A robot thumb swings across the palm on this part, and bends in it. Origin: the thumb's 2 mm pivot pin, along y; z points out along the thumb, x to the side it bends to.

The thumb's bone fills y ±2, and its lever reaches 13.2 behind the pivot. A 2 mm coupler runs beside it, up to y 4.1, on a fixed 2 mm pin at x 5, z −3.5. The bending actuator screws in by an M6 nose, 5 long, on an axis along x at y 3.1, z −9, with its shoulder at x −17. Its rod's 2 mm pin travels 3.3 each way along z −9 and pushes 200 N; its side force must not reach the rod.

That same axis is the swing axis. A second rod, 2 thick at x −13.9, pushes a 2 mm pin with 140 N along a line 11 from it, for 65° of swing; at mid swing the pin lies 19.5° from −z toward +y. Beyond 8 mm from the axis, a roof leaves 9 mm above x −17. 100 yearly.

Two sliding pins decide the material: 420 stainless, milled from a block, with the swing lever hardened.

The body is 17 wide. A sawn gap from y −2.1 to 4.2 takes bone and coupler, and leaves cheeks of 6.4 and 4.3 for their pins. Slots 2.1 wide in both cheeks, 3.5 each way along z −9, guide the bending rod's pin and take its side force. The M6 thread enters the heel on that axis, so the actuator turns with the thumb and the rod passes through into the gap.

The swing lever grows from the heel at 19.5°. It is 6.2 thick, under the 9 mm roof, and forked 2.2 wide round the rod, so that both 2 mm cheeks carry the pin evenly. Its slot's centres run from 10.7 to 13.4, because 32.5° each way stretches 11 to 13.0. At the fork's floor the cheeks see about 45 MPa. A 4.3 radius blends lever and body.

CAD program (OpenSCAD, mm):

```openscad
// Thumb base. Swings with its actuator about that one's axis, by the slotted lever at its heel, which is forked round the swing rod.

$fn = 96;

eps = 0.01;
far = 50;  // past every face of the piece

FINGER_W = 17;
KNUCKLE_R = 8.5;
FORK_Y = [-2.1, 4.2];
SIDE_Y = 3.1;
COUPLER_PIN = [5, -3.5];
PIN_D = 2;
LEVER_OFFSET = 9;
SERVO_THREAD = 6;
SERVO_PITCH = 1;  // ISO 261, coarse
THUMB_SERVO = [34, 17, 7];
THUMB_SWING_RANGE = [-52, 13];
SWING_OFFSET = 11;
SWING_LEVER_T = 6.2;
SWING_LEVER_ROOT = 4.3;
SWING_CHEEK = 2;
THUMB_RANGE = [-12, 28];

// A spot (x, z) of a digit, turned from z toward x.
function toward(angle, length) = [length * sin(angle), length * cos(angle)];

// How far a rod goes each way from mid stroke.
function rod_travel(offset, swing) = round(10 * (offset * tan(swing / 2) + 0.2)) / 10;

GUIDE_W = PIN_D + 0.1;
THUMB_TRAVEL = rod_travel(LEVER_OFFSET, THUMB_RANGE[1] - THUMB_RANGE[0]);
SWING_LEVER = 180 - (THUMB_SWING_RANGE[0] + THUMB_SWING_RANGE[1]) / 2;  // from the thumb's own direction
SWING = THUMB_SWING_RANGE[1] - THUMB_SWING_RANGE[0];

r = KNUCKLE_R;
heel = -THUMB_SERVO[1];

// A bar with round ends about a and b.
module bar(a, b, radius) {
    hull()
        for (spot = [a, b])
            translate(spot) circle(radius);
}

// A profile's x and y are the piece's x and z.
module across_y(width) {
    rotate([90, 0, 0])
        linear_extrude(width, center = true)
            children();
}

// A profile on the heel, about the servo's axis, its x toward -y; goes into the piece by depth.
module from_heel(depth, lead = 0) {
    translate([heel, SIDE_Y, -LEVER_OFFSET])
        rotate([90, 0, -90])
            translate([0, 0, -depth])
                linear_extrude(depth + lead)
                    children();
}

module body_profile() {
    slope = atan2(r + 1, heel + r == 0 ? eps : -r - heel);
    hull() {
        polygon([[heel, -14], [0, -14], [heel, -1]]);
        translate([r - 3, -14 + 3]) circle(3);
        translate([r - 8, r - 8]) circle(8);
        translate([-r + 6 * tan(slope / 2), r - 6]) circle(6);
    }
}

module swing_lever() {
    difference() {
        from_heel(SWING_LEVER_T + SWING_LEVER_ROOT)
            bar([0, 0], toward(SWING_LEVER, 13.5), 3.2);
        across_y(2 * FINGER_W)
            offset(r = SWING_LEVER_ROOT)
                offset(delta = -SWING_LEVER_ROOT)
                    translate([heel + SWING_LEVER_T, -40])
                        square([r - heel - SWING_LEVER_T, 40 - 14]);
    }
}

module swing_lever_slot() {
    from_heel(SWING_LEVER_T + 0.3, eps)
        bar(toward(SWING_LEVER, SWING_OFFSET - 0.3),
            toward(SWING_LEVER, SWING_OFFSET / cos(SWING / 2) + 0.4),
            GUIDE_W / 2);
}

module thumb_base_fork() {
    translate([-9, FORK_Y[0], -far])
        cube([far, FORK_Y[1] - FORK_Y[0], 2 * far]);
}

module swing_lever_fork() {
    translate([heel + SWING_CHEEK, -far, -14.5 - far])
        cube([SWING_LEVER_T - 2 * SWING_CHEEK, 2 * far, far]);
}

module thumb_base_holes() {
    // The joint's pin and the coupler's pin, each through both cheeks.
    across_y(FINGER_W + 0.6)
        for (spot = [[0, 0], COUPLER_PIN])
            translate(spot) circle(d = PIN_D);

    // The servo's thread, drilled deeper than it is tapped.
    from_heel(6.5, 0.3)
        circle(d = SERVO_THREAD);
    from_heel(6.5 + 2 * SERVO_PITCH, eps)
        circle(d = SERVO_THREAD - SERVO_PITCH);
}

difference() {
    union() {
        across_y(FINGER_W) body_profile();
        swing_lever();
    }
    swing_lever_slot();
    thumb_base_fork();
    swing_lever_fork();
    across_y(2 * FINGER_W)
        bar([THUMB_TRAVEL, -LEVER_OFFSET], [-THUMB_TRAVEL, -LEVER_OFFSET], GUIDE_W / 2);
    thumb_base_holes();
}
```
